A robot's roll gear is joined to the front of its forearm by this housing, which also holds the drive shaft's front bearing; lengths run forward from the forearm's front face. The forearm offers an 88 mm bore 6 mm deep and eight M6 screws from behind on a 112 mm circle; the bearing, 37 mm across and 7 wide, lies from 16 to 23 and is kept in by a plate 60 mm across with four M4 screws on a 48 mm circle; the gear's fixed ring has an 88 mm outside, its face at 30 and twelve M4 threads on a 72 mm circle. Around that ring an output ring 118 mm across turns from 34 to 64, where the wrist begins, and needs guarding from dust and spatter; the load is 98 N·m of twist at peak and 35 N·m of bending at rest, for 400 robots a year. A gauge finds the roll's zero: one of its two pins enters a 4 mm hole in the top of this housing, the other a 4 mm hole in the top of the wrist's flange, 68.5 mm from the forearm's face and 62 mm from the axis.

Bearing, gear and forearm must share one axis. A piece turned from solid 6061-T6 gives all the seats in one round shape, with no pattern to pay for; pads and holes follow on the mill.

A short spigot centres it in the forearm. Eight M6 threads 14 mm deep take the screws. At 8 kN each and friction 0.15 they hold 8 × 8 × 0.15 × 56 ≈ 540 N·m against 98.

A 14 mm web carries the bearing seat on one side and the gear's 88 mm recess on the other. The twelve gear screws pass through it from behind.

In front, a sleeve bored to 120 mm surrounds the turning ring with 1 mm of air and ends 2 mm before the wrist. It is 3 mm thick at its lip. Four lengthwise pads, 22 mm wide, stand 2.5 mm proud of the 128 mm drum; one has a reamed 4 mm gauge hole.

CAD program (CadQuery, mm):

```python
"""Housing of the roll gear (axis A4). z runs forward along the forearm's axis, and the forearm's front face is at z = 353."""

import cadquery as cq

FOREARM = 620
SNUG = 0.008  # a ball bearing's seat under its size: M7
PITCH = {3: 0.5, 4: 0.7, 5: 0.8, 6: 1, 8: 1.25, 10: 1.5, 12: 1.75, 16: 2}
TAP_DRILL = {3: 2.5, 4: 3.3, 5: 4.2, 6: 5, 8: 6.8, 10: 8.5, 12: 10.2, 16: 14}
CLEAR = {3: 3.4, 4: 4.5, 5: 5.5, 6: 6.6, 8: 9, 10: 11, 12: 13.5, 16: 18}


def tapped(size, depth):
    """Blind threads, drilled three pitches deeper."""
    core, drilled = TAP_DRILL[size] / 2, depth + 3 * PITCH[size]
    return (
        cq.Workplane("XZ")
        .polyline([(0, 0), (size / 2, 0), (size / 2, depth), (core, depth), (core, drilled), (0, drilled + 0.6 * core)])
        .close()
        .revolve(360, (0, 0), (0, 1))
    )


def gauge(at):
    """Mastering holes. Those of an axis's two links are parallel and in one plane at its zero, and only there do the gauge's ground pins enter them:
    to 0.2 degrees, where one motor turn is 3 or more. The motor's angle at zero is stored, and gives the exact place within that turn"""
    return (
        cq.Workplane("XY", origin=at)
        .polyline([(0, 2), (2, 2), (2, -7), (0, -8.2)])
        .close()
        .revolve(360, (0, 0), (0, 1))
    )


ARM_FRONT = 353
FOREARM_D = 128
FOREARM_PILOT = 88
WRIST_REAR = -203
A4_FACE = FOREARM + WRIST_REAR - 34  # the A4 gear stands on this face of its housing
A4_BEARING = (A4_FACE - 14, A4_FACE - 7)
A4_RING, A4_SPLINE, A4_SPLINE_CIRCLE = 118, 88, 72
A4_RIB, A4_RIB_END = (22, FOREARM_D / 2 + 2.5), ARM_FRONT + 50

edge = 0.6  # chamfer on the outer corners
rear, front = ARM_FRONT - 5, FOREARM + WRIST_REAR - 2
pilot, rim, drum = (FOREARM_PILOT - 0.04) / 2, A4_RIB[1] + 1, FOREARM_D / 2 - 1
bore, seat, shoulder = 81 / 2, (37 - SNUG) / 2, 32 / 2
spline, ring = A4_SPLINE / 2, A4_RING / 2 + 1

# half section (r, z)
A4_HOUSING = [
    # outside
    (pilot - edge, rear), (pilot, rear + edge),
    (pilot, ARM_FRONT),
    (rim - edge, ARM_FRONT), (rim, ARM_FRONT + edge),
    (rim, A4_RIB_END - edge), (rim - edge, A4_RIB_END),
    (drum, A4_RIB_END),
    (drum, front - edge), (drum - edge, front),
    # inside
    (ring + edge, front), (ring, front - edge),
    (ring, A4_FACE + 3),
    (spline + edge, A4_FACE + 3), (spline, A4_FACE + 3 - edge),
    (spline, A4_FACE),
    (shoulder + edge, A4_FACE), (shoulder, A4_FACE - edge),
    (shoulder, A4_BEARING[1] + edge), (shoulder + edge, A4_BEARING[1]),
    (seat, A4_BEARING[1]),
    (seat, A4_BEARING[0] + edge), (seat + edge, A4_BEARING[0]),
    (bore, A4_BEARING[0]),
    (bore, rear + edge), (bore + edge, rear),
]


def a4_housing_outline():
    """The housing's drum with four lengthwise pads."""
    half, top = A4_RIB[0] / 2, A4_RIB[1]
    length = A4_RIB_END - ARM_FRONT
    plane = cq.Workplane("XY", origin=(0, 0, ARM_FRONT))
    body = plane.circle(FOREARM_D / 2).extrude(length)
    pad = (
        cq.Workplane("XY", origin=(0, 0, ARM_FRONT))
        .polyline([(top - 12, -half - 16), (top, -half), (top, half), (top - 12, half + 16)])
        .close()
        .extrude(length)
    )
    for angle in (0, 90, 180, 270):
        body = body.union(pad.rotate((0, 0, 0), (0, 0, 1), angle))
    return body


housing = cq.Workplane("XZ").polyline(A4_HOUSING).close().revolve(360, (0, 0), (0, 1))
housing = housing.cut(
    cq.Workplane("XY", origin=(0, 0, ARM_FRONT))
    .rect(200, 200)
    .extrude(A4_RIB_END - ARM_FRONT)
    .cut(a4_housing_outline())
)

# threads for the forearm's screws, in pairs
for a in (-15, 15):
    housing = housing.cut(
        cq.Workplane("XY", origin=(0, 0, ARM_FRONT))
        .polarArray(112 / 2, 45 + a, 360, 4)
        .eachpoint(tapped(6, 14).val(), True)
    )

# clearance holes for the gear's screws
housing = housing.cut(
    cq.Workplane("XY", origin=(0, 0, A4_BEARING[0]))
    .polarArray(A4_SPLINE_CIRCLE / 2, 15, 360, 12)
    .circle(CLEAR[4] / 2)
    .extrude(15)
)

# threads for the bearing's retainer
housing = housing.cut(
    cq.Workplane("XY", origin=(0, 0, A4_BEARING[0]))
    .polarArray(48 / 2, 0, 360, 4)
    .eachpoint(tapped(4, 7.5).val(), True)
)

housing = housing.cut(gauge((0, A4_RIB[1], ARM_FRONT + 22)))

result = housing
```
